We need a stand for the compressed-air and vacuum gear in the electrical bay of a wafer cabinet. The gear weighs 0.6 kg and is reached only from its front, through the rear door.

Datum is the plane that the devices sit on, where it meets the bay's floor; x points right as seen from the front, z up. All devices take M4 screws:
- filter regulator at x 40, z 120, screws 27 mm to each side
- valve manifold at x -40, z 100, screws 35 mm to each side
- two vacuum sensors at x -60 and -15, z 190, screws 20 mm above and below

The devices stand out at least 32 mm, the manifold 48 mm. The floor has M4 threads at x ±70, 25 mm in front of the plane. Cables and a computer limit the width to x -110 to +87, and the height is 513 mm. Someone may pull at the top with 50 N. The bay is dry, at room temperature. Quantity: 60 a year.

Everything is fitted from the front, so the panel must hold its screws without nuts behind. That sets the thickness: 4 mm of steel gives an M4 thread 4 / 0.7 = 5.7 turns.

One bend makes the whole part, an angle 170 mm wide and 230 mm high. It is laser cut from galvanised sheet, folded and tapped. In a dry bay the zinc is enough, and no paint gets into the eight threads.

The foot reaches 40 mm forward, under the manifold, which stands out 48 mm anyway, so it takes little extra floor. Two 4.5 mm holes in it meet the floor's threads.

The foot is weakest at its two holes. A pull of 50 N at the top gives 50 x 230 / (161 x 4² / 6) = 27 N/mm² there, so the panel needs no gussets. The width leaves 5 mm beside the manifold's foot and 2 mm to the cables.

The part in FreeCAD (millimetres):

```python
"""Air panel."""

import math

import FreeCAD as App
import Part
from FreeCAD import Vector

BAY_T = 4
AIR_PANEL_SCREWS = [(-70, -25), (70, -25)]
REGULATOR_AT, MANIFOLD_AT, VACUUM_SWITCHES = (40, 120), (-40, 100), [(-60, 190), (-15, 190)]
REGULATOR_SCREWS, MANIFOLD_SCREWS, SWITCH_SCREWS = [(-27, 0), (27, 0)], [(-35, 0), (35, 0)], [(0, -20), (0, 20)]
CLEARANCE = {2: 2.4, 3: 3.4, 4: 4.5, 5: 5.5, 6: 6.6, 8: 9}
UP = Vector(0, 0, 1)
RIGHT = Vector(1, 0, 0)
BACK = Vector(0, 1, 0)


def shifted(points, *origins):
    return [(u + du, v + dv) for du, dv in origins for u, v in points]


def bend(centre, radius):
    """The quarter arc from the foot up to the upright."""
    middle = Vector(0, math.sqrt(0.5), -math.sqrt(0.5))
    return Part.Arc(centre - UP * radius, centre + middle * radius, centre + BACK * radius).toShape()


width, height, foot = 170, 230, 40

# Bent sheet. The inside radius is BAY_T.
x = -width / 2
centre = Vector(x, -BAY_T, 2 * BAY_T)
outside = bend(centre, 2 * BAY_T)
inside = bend(centre, BAY_T)
near = Part.makePolygon([Vector(x, -foot, 0), Vector(x, -BAY_T, 0)])
far = Part.makePolygon([
    Vector(x, BAY_T, 2 * BAY_T),
    Vector(x, BAY_T, height),
    Vector(x, 0, height),
    Vector(x, 0, 2 * BAY_T),
])
end = Part.makePolygon([Vector(x, -BAY_T, BAY_T), Vector(x, -foot, BAY_T), Vector(x, -foot, 0)])
section = Part.Wire(near.Edges + [outside] + far.Edges + [inside] + end.Edges)
panel = Part.Face(section).extrude(RIGHT * width)

holes = [Part.makeCylinder(CLEARANCE[4] / 2, BAY_T, Vector(x, y, 0), UP) for x, y in AIR_PANEL_SCREWS]
taps = shifted(REGULATOR_SCREWS, REGULATOR_AT) + shifted(MANIFOLD_SCREWS, MANIFOLD_AT) + shifted(SWITCH_SCREWS, *VACUUM_SWITCHES)
holes += [Part.makeCylinder(4 / 2, BAY_T, Vector(x, 0, z), BACK) for x, z in taps]

result = panel.cut(holes)
Part.show(result)
```
